A little oil gathers on the clean side of a compressor's air separator and must creep back to the rotors, without oil or air returning at a stop. One small insert is to house everything for that.

- It screws into an M10 x 1 hole from above. The hole is drilled 9 mm across and ends 30 mm below the insert's top, in a 118° cone that leads to a 7 mm drilling.
- No oil may pass round it.
- It takes, from the top: a strainer for a 3 mm bore, with a collar 4.6 mm across; a 5 mm check ball that closes upwards; the ball's spring, 4.6 mm outside; and a pressed-in jet, its head 5.54 mm across and 4 long, with a thin stem inside the spring.
- Tool access only from above, down an 11 mm well.
- Oil at 110 °C, pressure up to 15 bar. 3,000 a year.

The hole's drill cone is already there, so it serves as the seal. The nozzle's tip is turned to the same slope and pressed onto it by the thread, with no ring to lose. Only the top 10 mm is threaded. Below that an 8.5 mm nose passes freely down the 9 mm hole.

Inside, the bores follow the oil. A 5 mm hexagon socket, 4 deep, takes the key from above, and a round 5 mm floor under it seats the strainer's collar. A 3 mm bore holds the strainer. Its lower edge, at 10 mm, is the ball's seat. From there 5.5 mm runs to the tip: a quarter of a millimetre round the ball, room for the spring, and a 0.04 mm press fit for the jet.

Brass C360 turns cleanly and gives a sharp, smooth seat. Seat and bores are reamed in one holding, so the ball meets its edge squarely.

The part in CadQuery (millimetres):

```python
"""Scavenge nozzle. From the top: socket, strainer, the seat of the check ball, and the bore for ball, spring and jet.
It is drawn upside down: z = 0 is its top, and z runs down the hole."""

import math

import cadquery as cq

M10F = (10, 1)
DRILL_POINT = 0.3  # of its diameter
EDGE = 0.5
LEAD_IN = 1
NOZZLE_THREAD = 10
NOZZLE_SOCKET = 4
SCAVENGE_L = 30
SCAVENGE_BORE = 5.5
SCAVENGE_SEAT = 3
SCAVENGE_SEAT_Z = 10
SCAVENGE_SOCKET = 5
STRAINER_Z = 5.5
SCAVENGE_TIP_D = 7  # as the drilling below it
SCAVENGE_END = SCAVENGE_L + DRILL_POINT * (M10F[0] - M10F[1] - SCAVENGE_TIP_D)

nose = M10F[0] - M10F[1] - EDGE
edge = SCAVENGE_L + DRILL_POINT * EDGE

nozzle = (
    cq.Workplane("XZ")
    .polyline([
        # Thread and nose; it seats on the drill's cone
        (M10F[0] / 2 - LEAD_IN, 0),
        (M10F[0] / 2, LEAD_IN),
        (M10F[0] / 2, NOZZLE_THREAD - LEAD_IN),
        (nose / 2, NOZZLE_THREAD),
        (nose / 2, edge),
        (SCAVENGE_TIP_D / 2, SCAVENGE_END),
        # Bore, seat and strainer
        (SCAVENGE_BORE / 2, SCAVENGE_END),
        (SCAVENGE_BORE / 2, SCAVENGE_SEAT_Z),
        (SCAVENGE_SEAT / 2, SCAVENGE_SEAT_Z),
        (SCAVENGE_SEAT / 2, STRAINER_Z),
        (SCAVENGE_SOCKET / 2, STRAINER_Z),
        (SCAVENGE_SOCKET / 2, 0),
    ])
    .close()
    .revolve(360, (0, 0, 0), (0, 1, 0))
)

socket = (
    cq.Workplane("XY")
    .polygon(6, SCAVENGE_SOCKET / math.cos(math.pi / 6))
    .extrude(NOZZLE_SOCKET)
)

result = nozzle.cut(socket)
```
